This arm joins a palletizing robot's shoulder to its elbow, 945 mm apart, and swings from 40° behind upright to 85° ahead. Sideways sizes count from its mid-plane.

Shoulder, left: a gearbox output face at 101 mm, with a 260 mm pilot and M12 threads every 15° on a 224 mm circle; peak 8,000 Nm. Shoulder, right: a roller bearing, 95 mm outside, from 29 to 55, loaded up to 67 kN, with a seal on each side. A crank turns beyond 66.

Elbow: two taper bearings, 80 mm outside, seated from 104 outward on each side. Between them turns a hub 164 wide; 70 × 85 × 8 seals run on its shafts.

Frame walls stand 140 mm to each side. Rubber stops on the left one, 148 to 200 mm from the shoulder axis, have their faces at −64° and 157° from level-forward. With the arm upright, an 8 mm gauge pin passes through the left wall into the arm, 55 mm ahead of the shoulder axis and 198 mm above it.

A cable harness runs inside and must be reachable. Each of its two clamps is held from outside by two M6 screws, 42 mm apart. A buffer on the arm's rear takes two M6 screws, 44 mm apart. Forty million cycles; 300 a year.

Two forks, a hollow for cables and bearing seats on both sides point to one cored casting. Ductile iron takes the cycles, and a sand pattern pays at 300 a year.

At the shoulder the left side is a 290 mm disc, the right a short ear, with an 84 mm gap between them for screws and cables. Fourteen M12 hold the disc; the other positions lie under the arm's body. At peak each carries 8,000 / (14 × 0.112) = 5.1 kN by friction.

The body is a box of about 172 × 196 mm at mid-length with 13 mm walls. In-plane bending there is only some 10 MPa, even beside the windows. Above the gap, where disc and ear join, walls grow to 18 to 24 mm.

The side windows support the core and give access to the cable clamps. The elbow fork clears the hub by 8.5 mm a side. Two cast lugs on the disc meet the stops a degree past each end of travel. Seats are bored from both sides.

The model, in CadQuery:

```python
"""Lower arm, drawn upright: x forward, y up, z to the robot's right. The origin lies on the shoulder axis, in the mid-plane."""

import math
import cadquery as cq

UP = (0, 0, 1)
DOWN = (0, 0, -1)
REAR = (-1, 0, 0)
SIDES = (1, -1)
CORNERS = [(1, 1), (-1, 1), (-1, -1), (1, -1)]


class Cut:
    """A machined feature."""

    def __init__(self, kind, up, points, d, depth=0):
        self.kind, self.up, self.points, self.d, self.depth = kind, up, points, d, depth


def polar(r, angle, x=0, y=0):
    return x + r * math.cos(math.radians(angle)), y + r * math.sin(math.radians(angle))


def sector(inner, outer, start, end, r):
    """A piece of a ring, with its corners rounded by r."""
    half, middle = math.radians(end - start) / 2, (start + end) / 2

    def arc(radius):
        return (*polar(radius / math.cos(half), middle), radius * (1 - 1.5 * r / (radius * math.tan(half))))

    return [(*polar(inner, start), r), (*polar(outer, start), r), arc(outer), (*polar(outer, end), r), (*polar(inner, end), r), arc(inner)]


def ring(pcd, angles, z):
    return [(*polar(pcd / 2, a), z) for a in angles]


LOWER_L = 945
STOCK = 3
DRAFT = 1.5
LEAD = 0.8
N7 = 0.03  # seats of outer rings are bored this much under the bearing
PITCH = {6: 1}
CLEAR = {6: 6.6, 12: 13.5}
ELBOW_BEARING = (50, 80, 20)  # taper roller bearing 32010 X
EAR_BEARING = (60, 95, 26)  # full complement cylindrical roller bearing NCF 3012 V/C3
ARM_GEAR_OUT, ARM_GEAR_OUT_PCD = 260, 224  # cycloidal reducer 4900 Nm, ratio 192.75
GAUGE_D = 8
GAUGE_AT = (55, 198)
CLAMP_PITCH = 42
OUTPUT_Y = 101
STOP_RING = (148, 200)
LUG_Y = 137
LOWER_LUGS = [(22, 38), (100, 116)]
LOWER_ROWS = [(-40, -66, 67, -100, 63, 12), (15, -76, 104, -100, 63, 12), (75, -68, 139, -100, 63, 12), (135, -58, 143, -100, 64, 12), (190, -51, 143, -99, 82, 13),
              (250, -42, 143, -98, 96, 14), (350, -36, 143, -97, 97, 15), (466, -34, 138, -98, 98, 16), (560, -35, 130, -102, 102, 16), (640, -38, 120, -110, 110, 15),
              (754, -53, 100, -121, 121, 13), (846, -64, 83, -122, 122, 12), (945, -67, 67, -122, 122, 12)]
LOWER_ROOM = [(80, -28, 108, -64, 12, 14), (135, -34, 125, -80, 46, 12), (190, -38, 130, -86, 67, 10), (250, -29, 130, -85, 82, 10), (350, -23, 130, -84, 84, 10),
              (466, -21, 125, -85, 85, 10), (560, -22, 111, -89, 89, 10), (640, -25, 87, -92, 92, 12), (754, -39, 48, -80, 80, 16), (830, -48, 20, -66, 66, 18)]
LOWER_WINDOW = [(4, 432, 30), (90, 432, 30), (76, 662, 30), (-4, 662, 30)]
SCOOP = [(-130, 770, 32), (42, 812, 0), (152, 494, 32), (230, 494, 32), (230, 1060, 32), (-130, 1060, 32)]
DISC_R, DISC_Y, EAR_R, EAR_Y = 145, (68, OUTPUT_Y + 4), 80, (16, 65)
CROTCH_Y, DISC_JOINT = 95, 76
EAR_SEAT = 29
EAR_SEAL = (70, 85, 8)
FORK_IN, FORK_OUT, ELBOW_R, ELBOW_BOSS = 91, 125, 70, 140
ELBOW_SEAT, SEAL_FACE = 104, 90.5  # the inner faces of the elbow's bearings and of their seals
ELBOW_COLLAR = 70
COLLAR_SEAL = (ELBOW_COLLAR, 85, 8)  # pressed in from inside the fork, before the upper arm comes
REAR_LUGS = [[(-54, 296, 6), (-20, 286), (-20, 392), (-54, 380, 6)], [(-56, 486, 8), (-20, 462), (-20, 548), (-56, 524, 8)], [(-69, 728, 8), (-30, 708), (-40, 776)]]
SIGN_PAD, GAUGE_BOSS = [(72, 226, 4), (124, 226, 4), (124, 254, 4), (72, 254, 4)], [(40, 156, 6), (96, 156, 6), (96, 213, 6), (40, 213, 6)]
BUFFER_AT = (-54, 338)
LOWER_CLAMPS, LOWER_PAD, LOWER_BOSSES = [(30, 270), (10, 695)], -58, (-101, -121)  # cable clamps, inside
ARM_SCREWS = list(range(150, 346, 15))
ARM_SCREW_SEAT = 81


def either(*features):
    """The same cuts from the right and from the left: (name, kind, x, y, z, d, ...)."""
    return {f"{side} {name}": Cut(kind, (0, 0, s), [(x, y, s * z)], *rest) for s, side in ((1, "right"), (-1, "left")) for name, kind, x, y, z, *rest in features}


LOWER_CUTS = {
    "disc face": Cut("face", DOWN, [(0, 0, -DISC_Y[1])], 2 * DISC_R),
    "gearbox pilot": Cut("seat", DOWN, [(0, 0, -DISC_Y[1])], ARM_GEAR_OUT, DISC_Y[1] - OUTPUT_Y),
    "screw holes": Cut("drill", DOWN, ring(ARM_GEAR_OUT_PCD, ARM_SCREWS, -OUTPUT_Y), CLEAR[12], OUTPUT_Y - DISC_Y[0]),
    "screw seats": Cut("spot", UP, ring(ARM_GEAR_OUT_PCD, ARM_SCREWS, -DISC_Y[0]), 20, ARM_SCREW_SEAT - DISC_Y[0]),
    "ear face": Cut("face", UP, [(0, 0, EAR_Y[1])], 2 * EAR_R + 2),
    "ear bearing seat": Cut("seat", UP, [(0, 0, EAR_Y[1])], EAR_BEARING[1] - N7, EAR_Y[1] - EAR_SEAT),
    "ear seal seat": Cut("seat", UP, [(0, 0, EAR_SEAT)], EAR_SEAL[1], EAR_SEAT - EAR_Y[0] + 2),
    **either(("elbow face", "face", 0, LOWER_L, ELBOW_BOSS, 126),
             ("elbow bearing seat", "seat", 0, LOWER_L, ELBOW_BOSS, ELBOW_BEARING[1] - N7, ELBOW_BOSS - ELBOW_SEAT),
             ("elbow bore", "bore", 0, LOWER_L, ELBOW_SEAT, ELBOW_COLLAR + 2, ELBOW_SEAT - SEAL_FACE + STOCK + 1),
             ("seal face", "back", 0, LOWER_L, SEAL_FACE, ELBOW_COLLAR + 34, 6),
             ("seal recess", "back", 0, LOWER_L, SEAL_FACE + COLLAR_SEAL[2], *COLLAR_SEAL[1:]),
             ("seal lead-in", "back chamfer", 0, LOWER_L, SEAL_FACE, COLLAR_SEAL[1], LEAD)),
    "gauge hole": Cut("ream", DOWN, [(*GAUGE_AT, -DISC_Y[1])], GAUGE_D, 10),
    "clamp screw holes": Cut("drill", DOWN, [(x + s * CLAMP_PITCH / 2, y, z) for (x, y), z in zip(LOWER_CLAMPS, LOWER_BOSSES) for s in SIDES], CLEAR[6], 64),
    "buffer threads": Cut("tap", REAR, [(BUFFER_AT[0], BUFFER_AT[1] + s * 22, 0) for s in SIDES], 6, 14),
}


def outline(corners, plane="XY", origin=(0, 0, 0)):
    """A closed wire from corners (x, y) and rounded corners (x, y, r), counter-clockwise."""
    turns = []
    for before, corner, after in zip([corners[-1], *corners], corners, [*corners[1:], corners[0]]):
        p = cq.Vector(*corner[:2])
        if len(corner) > 2 and corner[2]:
            u = (p - cq.Vector(*before[:2])).normalized()
            v = (cq.Vector(*after[:2]) - p).normalized()
            half = u.getAngle(v) / 2
            back = corner[2] * math.tan(half)
            turns.append((p - u * back, p + (v - u).normalized() * (corner[2] * (1 / math.cos(half) - 1)), p + v * back))
        else:
            turns.append((p,))
    wire = cq.Workplane(plane, origin=origin).moveTo(turns[0][0].x, turns[0][0].y)
    for turn, following in zip(turns, [*turns[1:], turns[0]]):
        if len(turn) == 3:
            wire = wire.threePointArc(turn[1], turn[2])
        wire = wire.lineTo(following[0].x, following[0].y)
    return wire.close()


def oblong(w, h, r=0, x=0, y=0):
    return [(x + a * w / 2, y + b * h / 2, r) for a, b in CORNERS]


def pad(corners, z0, z1, r=0, draft=0):
    """The outline at z0, drawn to z1 with draft; the far edge is rounded by r."""
    solid = outline(corners).extrude(abs(z1 - z0), taper=draft)
    if r:
        solid = solid.faces(">Z").edges().fillet(r)
    if z1 < z0:
        solid = solid.mirror("XY")
    return solid.translate((0, 0, z0))


def web(corners, z0, z1, r=0, draft=0, parting=None):
    """A pad that is drafted from its middle, or from a parting, with both edges rounded."""
    middle = (z0 + z1) / 2 if parting is None else parting
    return pad(corners, middle, z0, r, draft).union(pad(corners, middle, z1, r, draft))


def revolved(profile):
    """The profile (radius, z) revolved about z."""
    return outline(profile, "XZ").revolve(360, (0, 0), (0, 1))


def boss(d, z0, z1, at=(0, 0), r=0, draft=0):
    far = d / 2 - abs(z1 - z0) * math.tan(math.radians(draft))
    return revolved([(0, z0), (d / 2, z0), (far, z1, r), (0, z1)]).translate((*at, 0))


def evenly(rows, count):
    """Rows at even steps, on curves through the given ones that never overshoot."""
    rates = [[(v - u) / (b[0] - a[0]) for u, v in zip(a, b)] for a, b in zip(rows, rows[1:])]
    slopes = [rates[0], *([2 * p * q / (p + q) if p * q > 0 else 0 for p, q in zip(a, b)] for a, b in zip(rates, rates[1:])), rates[-1]]
    for i in range(count):
        x = rows[0][0] + (rows[-1][0] - rows[0][0]) * i / (count - 1)
        k = max(j for j in range(len(rows) - 1) if rows[j][0] <= x)
        h = rows[k + 1][0] - rows[k][0]
        t = (x - rows[k][0]) / h
        yield [(1 + 2 * t) * (1 - t) ** 2 * a + t * (1 - t) ** 2 * h * p + t * t * (3 - 2 * t) * b + t * t * (t - 1) * h * q
               for a, b, p, q in zip(rows[k], rows[k + 1], slopes[k], slopes[k + 1])]


def lofted(sections):
    return cq.Workplane(obj=cq.Solid.makeLoft([section.val() for section in sections]))


def drilling(cut):
    """Diameter and full depth of a hole's drill, and the depth of its tap or reamer."""
    if cut.kind == "tap":
        return round(cut.d - PITCH[cut.d] + 0.01, 1), cut.depth + 3 * PITCH[cut.d], cut.depth
    if cut.kind == "ream":
        return cut.d - 0.2, cut.depth + 1, cut.depth
    return cut.d, cut.depth, 0


def cut_profile(cut):
    r = cut.d / 2
    if cut.kind == "face":
        return [(0, STOCK + 1), (r, STOCK + 1), (r, 0), (0, 0)]
    if cut.kind == "seat":
        return [(0, 0), (r + LEAD, 0), (r, -LEAD), (r, -cut.depth), (0, -cut.depth)]
    if cut.kind == "back chamfer":
        return [(0, cut.depth), (r, cut.depth), (r + cut.depth, 0), (0, 0)]
    if cut.kind in ("bore", "spot", "back"):
        return [(0, 0), (r, 0), (r, -cut.depth), (0, -cut.depth)]
    d, depth, finished = drilling(cut)
    return [(0, 0), (r, 0), *([(r, -finished), (d / 2, -finished)] if finished else []), (d / 2, -depth), (0, -depth - 0.3 * d)]


def machine(body, cuts):
    """Faces, seats, holes and threads from a piece's table."""
    for cut in cuts.values():
        tool = revolved(cut_profile(cut)).val()
        places = [cq.Location(cq.Plane(origin=point, normal=cut.up)) for point in cut.points]
        body = body.cut(cq.Workplane().newObject([tool.moved(place) for place in places]))
    return body


def lower_section(y, rear, front, left, right, r):
    lean = math.tan(math.radians(3))
    return outline([(left, rear - left * lean, r), (0, rear), (right, rear + right * lean, r), (right, front - right * lean, r), (0, front), (left, front + left * lean, r)],
                   "ZX", (0, y, 0))


def lower_arm_skin():
    skin = lofted(lower_section(*row) for row in evenly(LOWER_ROWS, 26))

    # The disc that takes a shoulder gearbox's carrier, with its cast recess.
    rim, seat = DISC_Y[1] + STOCK, ARM_GEAR_OUT / 2 - STOCK
    skin = skin.union(revolved([(0, -DISC_Y[0]), (DISC_R - 1, -DISC_Y[0], 5), (DISC_R, -DISC_JOINT), (DISC_R - 1, -rim), (0, -rim)]))
    skin = skin.cut(revolved([(0, -rim - 1), (seat, -rim - 1), (seat - 1, -OUTPUT_Y - STOCK), (92, -OUTPUT_Y - STOCK), (88, 3 - OUTPUT_Y), (0, 3 - OUTPUT_Y)]))

    skin = skin.union(boss(2 * EAR_R + 4, 0, EAR_Y[1] + STOCK, r=4, draft=DRAFT))
    for s in SIDES:
        skin = skin.union(boss(2 * ELBOW_R + 6, 0, s * FORK_OUT, (0, LOWER_L), 8, DRAFT))
        skin = skin.union(boss(122, s * (FORK_OUT - 1), s * (ELBOW_BOSS + STOCK), (0, LOWER_L), draft=8))
    skin = skin.union(web(REAR_LUGS[0], -26, 26, 4))
    for lug in REAR_LUGS[1:]:
        skin = skin.union(web(lug, -20, 20, 4, 3))
    skin = skin.union(pad(SIGN_PAD, -92, -102, 1, 5))
    skin = skin.union(pad(GAUGE_BOSS, -92, -DISC_Y[1], 2, 5))
    for start, end in LOWER_LUGS:
        skin = skin.union(web(sector(DISC_R - 15, STOP_RING[1], start, end, 6), -DISC_Y[0] - 1, 2 - DISC_Y[1], 3, 1, parting=-DISC_JOINT))
        skin = skin.union(pad(sector(STOP_RING[0] - 1, STOP_RING[1] - 1, start + 0.3, end - 0.3, 5), -90, -LUG_Y, 3, 1))
    for x, y, z in LOWER_CUTS["clamp screw holes"].points:
        skin = skin.union(boss(26, z + 12, z, (x, y), 2, 10))
    return skin


def lower_arm_core():
    """The hollow, the two forks and the windows; what stands out of the arm is the core's prints."""
    core = lofted(lower_section(*row) for row in evenly(LOWER_ROOM, 20))
    for x, y in LOWER_CLAMPS:
        core = core.cut(pad(oblong(72, 40, 10, x, y), -110, LOWER_PAD, 3, 3))
    crotch = [(-DISC_Y[0], -170), (EAR_Y[0], -170), (EAR_Y[0], CROTCH_Y, 28), (-DISC_Y[0], CROTCH_Y, 28)]
    core = core.union(outline(crotch, "ZY").extrude(170, both=True))
    core = core.union(web(SCOOP, -FORK_IN, FORK_IN, 28))
    for s in SIDES:
        core = core.union(pad(LOWER_WINDOW, s * 60, s * 150, 0, DRAFT))
        core = core.cut(boss(ELBOW_COLLAR + 32, s * (FORK_IN + 1), s * (SEAL_FACE - STOCK), (0, LOWER_L), draft=10))
        core = core.union(boss(64, s * 80, s * 175, (0, LOWER_L), draft=DRAFT))
    core = core.union(boss(81, 0, 100, draft=DRAFT))
    return core.union(boss(104, 0, -140, draft=DRAFT))


result = machine(lower_arm_skin().cut(lower_arm_core()), LOWER_CUTS)
```
